Background: the left arm of a small humanoid ends in a wrist servo that swings the hand from side to side. The hand has no drive of its own, but should read as one, with fingers and thumb.

Requirements, measured from the wrist shaft, which runs fore and aft, with the middle between the servo's discs as zero along it:

- The servo is 20 mm wide and reaches 30 mm down from the shaft; its faces lie at +18.5 (front) and −20.5 mm.
- Holes for 2 mm tapping screws: front at 19.5 (±7) and 26.5 (centre); rear at 12 and 27 (±7).
- The forearm bracket turns ±70° round the shaft, its inner faces at ±25.5 mm, on the servo's two discs, each 20 mm across and 3 mm thick. A boss 12.7 mm across stands on the front face.
- Carry 50 g about 80 mm below the shaft.
- Withstand 1.7 N m when the fingertips are blocked.
- The back of the hand faces outward.
- 300 a year, for indoor use.

The hand is a channel folded over the servo from 1.2 mm aluminium 5052-H32. Its back lies outward, and its two flanges take the three front and four rear screws. The flanges are 39.4 mm apart for a 39 mm case. They start 9 mm below the shaft, clear of the boss, and run down into two thumbs. A small load can rest on the flat of the front one while the forearm is held level; on a hanging hand the thumbs' upper edges fall away at 54°, and it slides off. So the hand as drawn misses the 50 g when it hangs. It needs a wire hook in the round eye, whose lower edge lies 61 + 11.5 / 2 = 67 mm below the shaft; reaching 13 mm further down, the hook holds the load at 80 mm.

Below the flanges the back continues as four fingers, parted by three 4 mm slots and rolled through 62° at a 24 mm radius. A 4 mm bar joins their tips, so no finger can bend alone or catch.

The tips lie about 103 mm from the shaft. Blocked there, they take 1.7 / 0.103 = 17 N. The four roots together are 25 mm wide and see 17 × 28 / 6 = 79 MPa, under half of yield.

A chevron, a round eye and a V notch open the back. The fingers are rolled before the flanges go up.

CAD program (CadQuery, mm):

```python
"""Left hand. A channel over the wrist servo; its flanges end in thumbs, and its back runs on into four curled fingers.

The origin lies on the wrist shaft, midway between the servo's discs: x runs down the hand, y outward and z forward along the shaft.
"""

import cadquery as cq

COVER = 1.2
COVER_BEND = 2 * COVER
FORK_PLAY = 0.2
M2_MEDIUM = 2.4
SERVO_TOP, SERVO_REAR = 18.5, -20.5
SERVO_MIDDLE, SERVO_HEIGHT = (SERVO_TOP + SERVO_REAR) / 2, SERVO_TOP - SERVO_REAR
HOLE_ROW, HOLE_NEAR, HOLE_MID, HOLE_SINGLE, HOLE_FAR = 7, 12, 19.5, 26.5, 27
NEAR_PAIR, MID_PAIR, FAR_PAIR = ([(x, -HOLE_ROW), (x, HOLE_ROW)] for x in (HOLE_NEAR, HOLE_MID, HOLE_FAR))
TOP_HOLES, REAR_HOLES = MID_PAIR + [(HOLE_SINGLE, 0)], NEAR_PAIR + FAR_PAIR
HAND_BACK, HAND_START, HAND_NOTCH, HAND_FLANGE_END, KNUCKLE = 12, 9, 35.5, 76, 78.5
HAND_FLANGE = [(HAND_START, -10, 3), (39, -10, 8), (60, 5, 2), (82, -11, 3), (88, -4.5, 3), (HAND_FLANGE_END, 3.5, 1)]
HAND_CHEVRON, HAND_EYE, HAND_EYE_D = [(27, 12), (44.5, 0), (27, -12), (28.5, -13.5), (48, 0), (28.5, 13.5)], 61, 11.5
FINGER_RADIUS, FINGER_CURL = 24, 62  # the slotted fingers are rolled in one sweep, not creased
FINGER_SLOT, FINGER_PITCH, FINGER_SLOT_FROM, FINGER_BAR = 4, 11, 75, 4


def outline(*corners):
    """A polygon; a corner given as (x, y, r) is rounded."""
    points = [corner[:2] for corner in corners]
    sketch = cq.Sketch().polygon(points + points[:1])
    for x, y, radius in (corner for corner in corners if len(corner) == 3):
        sketch = sketch.vertices(cq.selectors.NearestToPointSelector((x, y, 0))).fillet(radius).reset()
    return sketch


half = SERVO_HEIGHT / 2 + FORK_PLAY + COVER - COVER_BEND
slots = [-FINGER_PITCH, 0, FINGER_PITCH]

# back
hand = (
    cq.Workplane("XZ", origin=(0, HAND_BACK, SERVO_MIDDLE))
    .polyline([(HAND_NOTCH, 0), (HAND_START, -half + 1), (HAND_START, -half), (KNUCKLE, -half), (KNUCKLE, half), (HAND_START, half), (HAND_START, half - 1)])
    .close()
    .polyline(HAND_CHEVRON)
    .close()
    .moveTo(HAND_EYE, 0)
    .circle(HAND_EYE_D / 2)
    .extrude(COVER)
    .pushPoints([(FINGER_SLOT_FROM, y) for y in slots])
    .rect(KNUCKLE, FINGER_SLOT, centered=(False, True))
    .cutBlind(COVER)
)

# fingers, and the bar that joins their tips
curl = (KNUCKLE, HAND_BACK - COVER - FINGER_RADIUS, SERVO_MIDDLE)
fingers = (
    cq.Workplane("YZ", origin=curl)
    .moveTo(FINGER_RADIUS + COVER / 2, 0)
    .rect(COVER, 2 * half)
    .revolve(FINGER_CURL, (0, 0, 0), (0, -1, 0))
)
gaps = (
    cq.Workplane("YZ", origin=curl)
    .pushPoints([(FINGER_RADIUS + COVER / 2, y) for y in slots])
    .rect(2 * COVER, FINGER_SLOT)
    .revolve(FINGER_CURL, (0, 0, 0), (0, -1, 0))
)
bar = (
    cq.Workplane("XZ", origin=(KNUCKLE, HAND_BACK, SERVO_MIDDLE))
    .rect(FINGER_BAR, 2 * half, centered=(False, True))
    .extrude(COVER)
    .edges("|Y and >X")
    .fillet(1.5)
    .rotate(curl, (curl[0], curl[1], curl[2] - 1), FINGER_CURL)
)
hand = hand.union(fingers.cut(gaps)).union(bar)

# flanges
for face, side, pattern in ((SERVO_TOP + FORK_PLAY, 1, TOP_HOLES), (SERVO_REAR - FORK_PLAY, -1, REAR_HOLES)):
    bend = (
        cq.Workplane("XY", origin=(HAND_START, HAND_BACK - COVER_BEND, SERVO_MIDDLE + side * half))
        .moveTo(0, COVER_BEND - COVER)
        .rect(HAND_FLANGE_END - HAND_START, COVER, centered=False)
        .revolve(90, (0, 0, 0), (side, 0, 0))
    )
    profile = (
        outline((HAND_START, HAND_BACK - COVER_BEND), *HAND_FLANGE, (HAND_FLANGE_END, HAND_BACK - COVER_BEND))
        .push(pattern)
        .circle(M2_MEDIUM / 2, mode="s")
        .reset()
    )
    flange = cq.Workplane("XY", origin=(0, 0, face)).placeSketch(profile).extrude(side * COVER)
    hand = hand.union(bend).union(flange)

result = hand
```
